- Job: cover one side of a hoist column and its boom, and enclose mains equipment.
- Datum: the rope's axis at floor level. x runs toward the column, y from the centre plane.
- Frame: outer faces at y 178; column front at x 802; boom underside at height 2,522; boom tubes from x 10 to 970. M4 fixings at y 148: heights 330, 990, 1,650, 2,310 on the front, and x 200 and 600 under the boom.
- Hoist drum reaches x 1,041. Hinge blocks start at x 1,125; their 60 mm square brackets pass through the back at y 0, heights 632 and 1,324.
- The other side's skin meets this one at y 0. Four steel strips behind the back's seam join them: feet at heights 34, 700, 1,400 and 2,090, each with M4 holes at y 11, 30, 280 and 530 above its foot. A top plate lies at 2,678.
- Back: main switch, 22.4 in diameter, at y 45, height 205; its two M3 screws, 24 above and below its centre, go into clinch nuts that need 4.2 mm holes. Side: M10 cable fitting at x 864, height 1,531.
- Drives inside need air. 60 a year.

Mains parts behind it call for metal that can be earthed, so the skin is 2 mm DC01, laser-cut, folded and painted white. A 6 mm hole takes the earth stud.

It lies against the frame at y 178. The boom's end is rolled to a radius of 180 mm and the rear corner to 100 mm, which puts the back at x 1,070: 27 mm of air behind the drum, and clear of the hinge blocks. A curve of 120 mm radius joins boom and column.

Lips 50 mm wide fold in along the column's front and the boom's underside. They stiffen the long edges and carry all six frame fixings, so no screw shows on the side. Fifty slots of 50 × 5 mm in the back let air in low and out high. A row of twelve holes beside the seam takes the joining screws.

CAD program (CadQuery, mm):

```python
"""Front skin."""

import math
import cadquery as cq

SIDES = (1, -1)
CLEAR = {3: 3.4, 4: 4.5, 5: 5.5, 6: 6.6, 8: 9, 10: 11, 12: 13.5, 16: 17.5}  # clearance holes by thread
SHEET = 2  # steel covers
BEAM = (60, 140, 4, 8)
BAR = (60, 60, 4, 8)
BASE_TOP = 190
HEIGHT = 2680
COLUMN_HALF = 180
COLUMN_R = 100
COLUMN_FACE, COLUMN_BACK, COLUMN_Z, BOOM_UNDER, THROAT_R = 800, 1070, 24, 2520, 120
LIP = 50
LIP_R = 2
UPRIGHT_Y = COLUMN_HALF - SHEET - BEAM[0] / 2
FOOT_T = 20
FOOT_TOP = BASE_TOP + 2 * FOOT_T
SKIN_STUD = (62, 375)
LINER_ZS = (330, 990, 1650, 2310)
LINER_XS = (200, 600)
RELEASE, SWITCH_AT, SWITCH_SCREW = (864, 1531), (45, 205), 24
CLINCH_HOLE = 4.2
STRIP_ZS = (34, 700, 1400, 2090)
STRIP_SCREWS = [(11, z) for z in (30, 280, 530)]
HINGE_H = 66
GATE_BUSH = (30, 38, 2)
GATE_ZS = (700, 1392)
BRACKET_ZS = [z - HINGE_H - GATE_BUSH[2] for z in GATE_ZS]


def block(x, y, z):
    """A box over the spans x, y and z."""
    size = x[1] - x[0], y[1] - y[0], z[1] - z[0]
    return cq.Workplane("XY").box(*size, centered=False).translate((x[0], y[0], z[0]))


def holes(plane, origin, points, d):
    """Cutters for round holes through one sheet."""
    return cq.Workplane(plane, origin=origin).pushPoints(points).circle(d / 2).extrude(SHEET)


def skin_plan(inset):
    """Half of the plan, round at the front and with a rounded corner at the back."""
    front, corner = COLUMN_HALF - inset, COLUMN_R - inset
    x, y = COLUMN_BACK - COLUMN_R, COLUMN_HALF - COLUMN_R
    c = math.sqrt(0.5)
    return (
        cq.Workplane("XY", origin=(0, 0, COLUMN_Z))
        .moveTo(-front, 0)
        .threePointArc((-front * c, front * c), (0, front))
        .lineTo(x, front)
        .threePointArc((x + corner * c, y + corner * c), (x + corner, y))
        .lineTo(x + corner, 0)
        .close()
    )


THROAT = (COLUMN_FACE - THROAT_R, BOOM_UNDER - THROAT_R)
LIP_SPANS = ((FOOT_TOP + 20, THROAT[1] - 10), (110, THROAT[0] - 10))  # up the column and along the boom
RELIEF = 3
VENTS = [((24, 74), (z, z + 5)) for start in (405, 720, 1500, 1650, 1800) for z in range(start, start + 120, 12)]  # in low, out over the drives


def lip(plane, length):
    """A folded lip, with its depth along the plane's x and the skin's y along the plane's y."""
    zone, inner = SHEET + LIP_R, COLUMN_HALF - SHEET
    return (
        cq.Workplane(plane)
        .moveTo(0, COLUMN_HALF - LIP)
        .lineTo(SHEET, COLUMN_HALF - LIP)
        .lineTo(SHEET, inner - LIP_R)
        .tangentArcPoint((zone, inner), relative=False)
        .lineTo(zone + 1, inner)
        .lineTo(zone + 1, COLUMN_HALF)
        .lineTo(zone, COLUMN_HALF)
        .tangentArcPoint((0, COLUMN_HALF - zone), relative=False)
        .close()
        .extrude(length)
    )


def skin():
    """Half of the column's and the boom's skin, with a lip along each for the frame's M4 fixings."""
    wall = (COLUMN_HALF - SHEET, COLUMN_HALF)
    height = HEIGHT - SHEET - COLUMN_Z
    throat = (
        block((-200, COLUMN_FACE), (-1, 200), (0, BOOM_UNDER))
        .edges("|Y").edges(">X and >Z").fillet(THROAT_R)
    )
    body = skin_plan(0).extrude(height).cut(skin_plan(SHEET).extrude(height)).cut(throat)

    (z0, z1), (x0, x1), zone = *LIP_SPANS, SHEET + LIP_R
    body = body.cut(block((COLUMN_FACE, COLUMN_FACE + zone), wall, (z0, z1)))
    body = body.cut(block((x0, x1), wall, (BOOM_UNDER, BOOM_UNDER + zone)))
    for z, x in (((z0 - RELIEF, z0), (x0 - RELIEF, x0)), ((z1, z1 + RELIEF), (x1, x1 + RELIEF))):
        body = body.cut(block((COLUMN_FACE, COLUMN_FACE + zone + SHEET), wall, z))
        body = body.cut(block(x, wall, (BOOM_UNDER, BOOM_UNDER + zone + SHEET)))
    body = body.union(lip(cq.Plane((COLUMN_FACE, 0, z0), (1, 0, 0), (0, 0, 1)), z1 - z0))
    body = body.union(lip(cq.Plane((x1, 0, BOOM_UNDER), (0, 0, 1), (-1, 0, 0)), x1 - x0))
    body = body.cut(holes("YZ", (COLUMN_FACE, 0, 0), [(UPRIGHT_Y, z) for z in LINER_ZS], CLEAR[4]))
    body = body.cut(holes("XY", (0, 0, BOOM_UNDER), [(x, UPRIGHT_Y) for x in LINER_XS], CLEAR[4]))

    back = (COLUMN_BACK - SHEET, 0, 0)
    brackets = (
        cq.Workplane("YZ", origin=back)
        .pushPoints([(0, z) for z in BRACKET_ZS])
        .rect(BAR[0] + 4, BAR[1] + 4)
        .extrude(SHEET)
    )
    (y0, y1), (v0, v1) = VENTS[0]
    vents = (
        cq.Workplane("YZ", origin=back)
        .pushPoints([(sum(y) / 2, sum(z) / 2) for y, z in VENTS])
        .rect(y1 - y0, v1 - v0)
        .extrude(SHEET)
    )
    strip_points = [(y, start + z) for start in STRIP_ZS for y, z in STRIP_SCREWS]
    return (
        body.cut(brackets)
        .cut(holes("YZ", back, strip_points, CLEAR[4]))
        .cut(holes("YZ", back, [SKIN_STUD], 6))
        .cut(vents)
    )


def panel_screws(middle, reach):
    return [(middle[0], middle[1] + s * reach) for s in SIDES]


back = (COLUMN_BACK - SHEET, 0, 0)
result = (
    skin()
    .cut(holes("XZ", (0, COLUMN_HALF, 0), [RELEASE], 12))
    .cut(holes("YZ", back, [SWITCH_AT], 22.5))
    .cut(holes("YZ", back, panel_screws(SWITCH_AT, SWITCH_SCREW), CLINCH_HOLE))
)
```
